Water from a nozzle mounted just above drips on a robot's inspection camera, and ceiling lamps glare in its window. Design a hood for it.

Datum: the camera's top face, on the arm's tool axis; x to the rear. The camera is 72 wide and 88 high. Its front face is at x -35, and its back reaches x 148 at the top. The window is 40 across, with its middle 47 below the top; nothing may hide it from the side. The hood is clamped between the camera and a flat plate above by four M4 screws at x 35 and 53, 24 either side of the middle.

On the far side the nozzle's holder comes within 45 of the middle. On that side too a cable enters at x 70, 68.5 down, through a bush 16 across, which must stay free.

The arm swings it at up to 180°/s, and it will be knocked now and then. Build rate: 50 robots a year.

One bent sheet does this: a roof with two sides, in 1.5 mm aluminium 5052, which bends well to the 4 mm inside radius and does not rust. Laser, press brake and paint need no tooling. Thin sheet also keeps weight off the end of the arm.

The hood is 83 mm wide outside, which leaves 4 mm of air beside the camera and at least 3.5 mm to the nozzle's holder. It is 230 mm long. The roof stands 47 mm ahead of the camera's front, so drips fall clear of the window, and the window's middle, 47 mm down, is shaded from lamps more than 45° above level. A roof only 17 mm ahead would shade it only from lamps more than 70° up, and those farther ahead would still glare. The front 30 mm, to x -82, are a tongue 72 mm wide: the flat of the roof runs on, while the sides end at x -52 and hide no more of the view. The tongue's corners are rounded to 8 mm, as it will be knocked.

The sides are cut back on a slope toward the front. Where they pass the camera's front face they end level with the top of the window, so the view to the side stays open. Farther back they hang down 55.5 mm, 5 mm short of the cable's bush. Four 4.5 mm holes in the roof pass the clamping screws.

The model, in build123d:

```python
"""Camera hood. z is up, and +y is the far side. z 0 lies 13.5 above the camera's top face: the plate's 12 and the roof's 1.5."""

from types import SimpleNamespace as Sizes
from build123d import *

CLEAR = {2.5: 2.9, 3: 3.4, 4: 4.5, 5: 5.5, 6: 6.6, 8: 9}
PLATE = Sizes(x0=-49, x1=60, y0=-42, y1=45, t=12, r=14, boss=3, sink=7)
CAMERA_SCREWS = [(x, y) for x in (35, 53) for y in (-24, 24)]
HOOD = Sizes(t=1.5, r=4, w=83, x0=-52, x1=148, tip=22, side=57, knee=22, step=8, tongue=30)
DOWN = (Align.CENTER, Align.CENTER, Align.MAX)
SIDES = (-1, 1)


def drilled(d, depth):
    Cylinder(d / 2, depth, align=DOWN, mode=Mode.SUBTRACT)


def bent(points, t, r=0):
    """Section of a strip of sheet along a middle line, bent to an inside radius r (one thickness, if left out)."""
    p, r = [Vector(*q) for q in points], r or t
    n = [(b - a).normalized().rotate(Axis.Z, 90) for a, b in zip(p, p[1:])]
    mitres = [n[0], *((a + b) / (1 + a.dot(b)) for a, b in zip(n, n[1:])), n[-1]]
    face = Face(Wire.make_polygon([q - m * t / 2 for q, m in zip(p, mitres)] + [q + m * t / 2 for q, m in zip(p, mitres)][::-1]))
    for k in range(1, len(p) - 1):
        for side in SIDES:
            corner = face.vertices().sort_by_distance(p[k] + mitres[k] * side * t / 2)[0]
            face = face.fillet_2d(r if side * n[k - 1].cross(n[k]).Z > 0 else r + t, [corner])
    return face


h, top = HOOD, -PLATE.t
y = (h.w - h.t) / 2
with BuildPart() as part:
    extrude(Plane.YZ.offset(h.x0) * bent([(-y, top - h.side), (-y, top - h.t / 2), (y, top - h.t / 2), (y, top - h.side)], h.t, h.r), amount=h.x1 - h.x0, dir=(1, 0, 0))
    with Locations((h.x0, 0, top)):  # the flat of the roof runs on as a tongue, against lamps ahead
        Box(h.tongue, h.w - 2 * (h.r + h.t), h.t, align=(Align.MAX, Align.CENTER, Align.MAX))
    fillet(part.edges().filter_by(Axis.Z).group_by(Axis.X)[0], 8)
    with BuildSketch(Plane.XZ):  # the sides are cut back toward the front
        Polygon((h.x0, top - h.tip), (h.x0, top - h.side), (h.knee + 2, top - h.side), (h.knee, top - h.side + h.step), align=None)
    extrude(amount=h.w, both=True, mode=Mode.SUBTRACT)
    with Locations(*[(x, y, top) for x, y in CAMERA_SCREWS]):
        drilled(CLEAR[4], h.t)

result = part.part
```
